A hollow drive shaft in a robot forearm needs its rear end piece. Zero is the front face of its support bearing, 30 x 42 x 7, and positive is rearward. A spur wheel with a 30 bore and a 5 mm key follows from 7 to 22, held by a retaining ring. At −32 the shaft tube ends, 34 outside, with a 30 bore 27 deep.

A 15 mm shaft runs through the middle, in a bearing 15 x 24 x 5 at the piece's rear end. Another gear's face stands at 27. During assembly the piece is pushed rearward through a lip seal made for a 34 mm shaft, and mustn't damage it; the bore behind is 42.

Torque reaches 13 N m. The seats must run true with the tube. Make 300 a year.

I turn this from S355 and grind the spigot and both bearing seats in one holding, so they share an axis.

The spigot is 30.03 and 25 long, pressed into the tube. With the tube only 2 thick there, the pressure is near 20 MPa. At a friction of 0.11 that holds about 75 N m, against 13, so no weld or pin is needed.

A 35 mm collar spans from the tube's end to the bearing. It is larger than the seal's lip, so its rear end falls to 32 at 15 degrees and opens the lip gently. The remaining 32 is the bearing's shoulder.

Behind it, one 30 mm diameter carries bearing and wheel, with a retaining-ring groove at 22. The piece ends at 25.5, which leaves 1.5 to the next gear. The 20 bore clears the inner shaft and opens to 24 for its bearing. Under the 3 mm deep keyseat 2 mm of wall remains. The thinnest place is at the seat's rear end, at 19.5: only 1 mm parts it from the corner of the bearing's recess, at 20.5. The key pushes on the seat's sides, so that web carries little.

The model, in OpenSCAD:

```openscad
// Rear stub. z points rearward; the brief's zero, the front face of the support bearing, lies at z = -63.

$fn = 96;
eps = 0.01;

LEAD = 0.5;
SEAL_LEAD = 15;  // a lead-in chamfer, and the angle of one that a seal's lip passes over
PRESS = 0.03;
KEY_SINK = 3;  // DIN 6885: depth in shaft

SHAFT_BEARING = [15, 24, 5];  // 6802
STUB_BEARING = [30, 42, 7];  // 6806
STUB_BEARING_LEVEL = -63;
STUB_END = -37.5;
TUBE_STOP = -95;
BEND_TUBE_D = 35;
STUB_D = 30;
STUB_GRIP = 25;
STUB_START = TUBE_STOP - STUB_GRIP;
BORE_D = 20;
BORE_END = STUB_END - SHAFT_BEARING[2];
RAMP_D = 32;  // it opens the lip of the seal for a 34 mm shaft
GROOVE = [28.6, -41, -39.4];  // diameter, from, to
SEAT_WIDTH = 5;
SEAT_SPAN = [-53.5, -43.5];

// The section (r, z), with a lead-in on every edge.
module contour() {
    grip_r = (STUB_D + PRESS) / 2;
    tube_r = BEND_TUBE_D / 2;
    stub_r = STUB_BEARING[0] / 2;
    bore_r = BORE_D / 2;
    seat_r = SHAFT_BEARING[1] / 2;
    ramp = (tube_r - RAMP_D / 2) / tan(SEAL_LEAD);

    polygon([
        // outside
        [grip_r - LEAD, STUB_START],
        [grip_r, STUB_START + LEAD],
        [grip_r, TUBE_STOP],
        [tube_r - LEAD, TUBE_STOP],
        [tube_r, TUBE_STOP + LEAD],
        [tube_r, STUB_BEARING_LEVEL - ramp],
        [RAMP_D / 2, STUB_BEARING_LEVEL],
        [stub_r, STUB_BEARING_LEVEL],
        [stub_r, STUB_END - LEAD],
        [stub_r - LEAD, STUB_END],
        // inside
        [seat_r + LEAD, STUB_END],
        [seat_r, STUB_END - LEAD],
        [seat_r, BORE_END],
        [bore_r + LEAD, BORE_END],
        [bore_r, BORE_END - LEAD],
        [bore_r, STUB_START + LEAD],
        [bore_r + LEAD, STUB_START]
    ]);
}

module turned() {
    rotate_extrude()
        difference() {
            contour();
            translate([GROOVE[0] / 2, GROOVE[1]])
                square([5, GROOVE[2] - GROOVE[1]]);
        }
}

// A DIN 6885 seat in a shaft along z, open to +x.
module keyseat(r, width, span) {
    hull()
        for (z = [span[0] + width / 2, span[1] - width / 2])
            translate([r - KEY_SINK, 0, z])
                rotate([0, 90, 0])
                    cylinder(d = width, h = KEY_SINK + eps);
}

difference() {
    turned();
    keyseat(STUB_BEARING[0] / 2, SEAT_WIDTH, SEAT_SPAN);
}
```
